Job: the upper floor of a serving robot's chassis, on which the mast of the figure stands.

Datum is the middle of the four pillars that carry it, at their top faces. The pillars are 16 mm hexagons tapped M8, at x ±112 and y ±77 mm (y to the rear). The mast's steel foot, 164 × 116 mm, has four M6 bolts put in from above, at x ±70 and y −21 and +71. There is no room for a spanner underneath once the chassis is built.

The mast brings down about 250 N, and 40 N m that tips it forward. Two bundles of leads pass down beside the foot, near x ±108, y 30, and two brake cables pass through the foot's open middle, near y 3. They must not chafe. Battery leads below come to within 22 mm of the pillars' tops. 200 a year, indoors.

A plate between four posts has to resist the mast's tipping without much weight. I use 3 mm aluminium sheet, laser-cut, and turn all four edges down to stiffen it. The edges are 22 mm high overall and hang 19 mm below the underside, so they clear the battery leads.

The flanges stop short of the corners: two are 196 mm long and two 130 mm. The bends then never meet, and no corner needs welding.

The pillar holes are 9 mm for M8. The mast's bolts cannot be held from below, so their holes are 8.7 mm for M6 clinch nuts, pressed in before assembly. Three 25 mm holes take snap-in grommets, two for the lead bundles and one for the brake cables, so no cable touches a cut edge. Left bare, 5052 needs no coating indoors.

The part in CadQuery (millimetres):

```python
"""Top deck."""

import cadquery as cq

CLEAR = {3: 3.4, 4: 4.5, 5: 5.5, 6: 6.6, 8: 9}  # clearance holes, ISO 273 medium
CLINCH = {3: (4.2, 6.3, 1.5), 5: (6.4, 8.7, 2), 6: (8.7, 11, 4)}  # self-clinching nuts: hole, body, height
SHEET = 3
PILLARS = [(s * 112, y) for s in (1, -1) for y in (52, -102)]
TOP_W = 256
TOP_L = 190
TOP_Y = -25
TOP_FLANGE = 22
TOP_CORNER = 30
GROMMET_D = 25
DECK_GROMMETS = [(108, 5), (-108, 5)]
RELEASE_GROMMET = (0, -22)
FOOT_BOLTS = [(sx * 70, sy * 46) for sx in (1, -1) for sy in (1, -1)]


def flange(plane, half, run):
    """A flange bent down from the deck's edge; the inside radius is one thickness."""
    outer = half + 3 * SHEET
    bend = outer - 2 * SHEET
    return (
        cq.Workplane(plane)
        .moveTo(half - 1, SHEET)
        .lineTo(bend, SHEET)
        .tangentArcPoint((outer, -SHEET), relative=False)
        .lineTo(outer, SHEET - TOP_FLANGE)
        .lineTo(outer - SHEET, SHEET - TOP_FLANGE)
        .lineTo(outer - SHEET, -SHEET)
        .tangentArcPoint((bend, 0), relative=False)
        .lineTo(half - 1, 0)
        .close()
        .extrude(run - TOP_CORNER, both=True)
    )


deck = cq.Workplane("XY").rect(TOP_W, TOP_L).extrude(SHEET).edges("|Z").fillet(16)

for plane, half, run in (("XZ", TOP_W / 2, TOP_L / 2), ("YZ", TOP_L / 2, TOP_W / 2)):
    side = flange(plane, half, run)
    deck = deck.union(side).union(side.rotate((0, 0, 0), (0, 0, 1), 180))

for places, diameter in (
    (PILLARS, CLEAR[8]),
    (FOOT_BOLTS, CLINCH[6][0]),
    ([*DECK_GROMMETS, RELEASE_GROMMET], GROMMET_D),
):
    holes = (
        cq.Workplane("XY")
        .pushPoints([(x, y - TOP_Y) for x, y in places])
        .circle(diameter / 2)
        .extrude(SHEET)
    )
    deck = deck.cut(holes)

result = deck
```
